A warehouse robot's suspension arms and front axle each swing a few degrees on a fixed shaft. Distances run along the shaft from the back of the first supporting plate. That plate is 5 mm thick; a second, 5 or 10 mm thick, ends at 110 mm. Both have reamed 25 mm holes. The swinging hub follows from 110.5 to 163.5 mm, with two 25 mm bronze bushes, and a 2 mm thrust washer lies against its outer end. The hub loads the shaft with up to 3.5 kN, beyond the second plate. Going forward, the front axle's load is centred on the hub; when the robot backs, its castors swing round and the load acts at 191 mm. The shaft must stay put endwise, hold the hub on, and go in from the hub's side. Up to 15 mm is free behind the first plate. Each robot has three, so 600 are needed a year.

The shaft is a cantilever past the second plate. With that plate 5 mm thick, the load's middle is 29.5 mm from the plate's middle, so the moment is 3,500 x 29.5 = 103 N m. On a 24.96 mm shaft that gives 103,000 / 1,527 = 68 MPa. When the robot backs, the front axle's load acts 83.5 mm from the plate's middle. Even if it is still the full 3.5 kN, the moment is 3,500 x 83.5 = 292 N m and the stress 292,000 / 1,527 = 191 MPa. Normalised C45 yields at about 305 MPa, so the shaft holds with a factor of 1.6.

Wear decides the rest. The bushes rub on it under load at small angles, so it is turned with stock left on, induction-hardened and ground. The finished diameter is 0.04 mm under the 25 mm holes, so it slides in by hand.

It is 175 mm long, with a circlip groove near each end, 167 mm apart. One clip bears behind the first plate and the other outside the thrust washer, which holds shaft and hub both ways. Both grooves lie outside the stretch that bends. The 1 mm end chamfers lead it into the bushes.

The model, in OpenSCAD:

```openscad
// Pivot shaft, along z. The origin is its middle, 82.8 mm from the back of the first plate.

$fn = 96;

BAY = 115;  // back of the first plate; HUB_Y counts from the same zero
PIVOT_D = 25;
PIVOT_L = 175;
HUB_L = 46;
HUB_Y = 229;
PIVOT_BUSH = [25, 32, 20, 39, 3.5];  // bore, outside, length, flange, its thickness
// DIN 471
THRUST_T = 2;
CLIP_T = 1.2;
CLIP_GROOVE = 23.9;
CLIP_SLOT = 1.3;
THRUST_Y = HUB_Y + HUB_L + PIVOT_BUSH[4] + 0.1;
CLIP_YS = [BAY - 0.1 - CLIP_T, THRUST_Y + THRUST_T + 0.1];
GROOVE_PITCH = CLIP_YS[1] - CLIP_YS[0];
RUNNING = 0.04;
SIDES = [1, -1];  // the shaft's two ends
CHAMFER = 1;
eps = 0.01;

module chamfered_rod(r, l, c) {
    rotate_extrude()
        polygon([
            [0, -l / 2], [r - c, -l / 2], [r, -l / 2 + c],
            [r, l / 2 - c], [r - c, l / 2], [0, l / 2]
        ]);
}

module clip_groove() {
    difference() {
        cylinder(r = PIVOT_D, h = CLIP_SLOT, center = true);
        cylinder(d = CLIP_GROOVE, h = CLIP_SLOT + 2 * eps, center = true);
    }
}

difference() {
    chamfered_rod((PIVOT_D - RUNNING) / 2, PIVOT_L, CHAMFER);
    for (side = SIDES)
        translate([0, 0, side * GROOVE_PITCH / 2])
            clip_groove();
}
```
